- Long member of the hidden frame under a TV unit's base. One runs along the front and one along the rear.
- Datum: middle of the length, outer face, underside.
- The frame is 1,440 long. A floor panel of 22 mm MDF is glued on it 90 above the underside.
- Four cross pieces, 18 thick and 90 high, meet the inner side at ±305 and ±711. Their ends lie 13 from the outer face.
- Three plastic feet per member at 0 and ±670, 9 from the outer face. Each has a ribbed stem 6.1 across and 12 long.
- The front member has a moulded board glued to its outer face.
- Load: up to 1,400 N in all, with up to 620 N at an outer cross piece and 235 N at an inner one. The floor may be uneven.
- Heated room; never seen.
- 600 a year.

The frame needs a straight member that locates four cross pieces and takes three feet. I use 18 mm MDF, cut 1,440 × 90 and routed on its inner face.

Four upright housings, 18.3 wide and 5 deep, put the cross pieces in place and leave 13 of board. They run the full height, so the cutter's round corners fall outside the joint. The outer two are open at the ends of the rail.

The foot holes are 6 across, so the ribbed stems press in, and 14 deep, so a 12 stem can't bottom. They leave 6 of board on each side.

If the middle foot misses the floor, the inner cross pieces bend the rail by 235 × 365 = 85,800 Nmm. At their housings the section modulus is 13 × 90² / 6 = 17,550 mm³, so the stress is 4.9 MPa, against a strength of about 20 for MDF.

It is worse if the end feet miss the floor and the middle one carries all 1,400 N. Each half then hangs from it with 620 N at the outer cross piece and 80 N at the inner one: 620 × 711 + 80 × 305 = 465,000 Nmm. The rail alone, with 18 × 90² / 6 = 24,300 mm³, would see 19 MPa, which leaves no margin. It needs the floor panel glued along its whole length. With a strip of panel only 100 wide, and less the foot hole, the second moment is 3,680,000 mm⁴ and the lower edge lies 79 from the neutral axis, so the stress is 465,000 × 79 / 3,680,000 = 10 MPa, half the strength.

CAD program (CadQuery, mm):

```python
"""Plinth rail."""

import cadquery as cq

BOARD = 18
HOUSED, FIT = 5, 0.3  # a housing's depth and play
WIDTH = 1500
OVERHANG = 30
CASE_W = WIDTH - 2 * OVERHANG
GLIDE_HOLE = 6
GLIDE_IN = 12
GLIDE_X = (-670, 0, 670)
PLINTH_H = 90
CROSS_X = [s * x for s in (-1, 1) for x in ((CASE_W - BOARD) / 2, 305)]  # middles of the cross pieces

housings = (
    cq.Workplane("XZ", origin=(0, -BOARD, 0))
    .pushPoints([(x, PLINTH_H / 2) for x in CROSS_X])
    .rect(BOARD + FIT, PLINTH_H)
    .extrude(-HOUSED)
)

glide_holes = (
    cq.Workplane("XY")
    .pushPoints([(x, -BOARD / 2) for x in GLIDE_X])
    .circle(GLIDE_HOLE / 2)
    .extrude(GLIDE_IN + 2)
)

rail = (
    cq.Workplane("XY", origin=(0, -BOARD, 0))
    .box(CASE_W, BOARD, PLINTH_H, centered=(True, False, False))
    .cut(housings)
    .cut(glide_holes)
)

result = rail
```
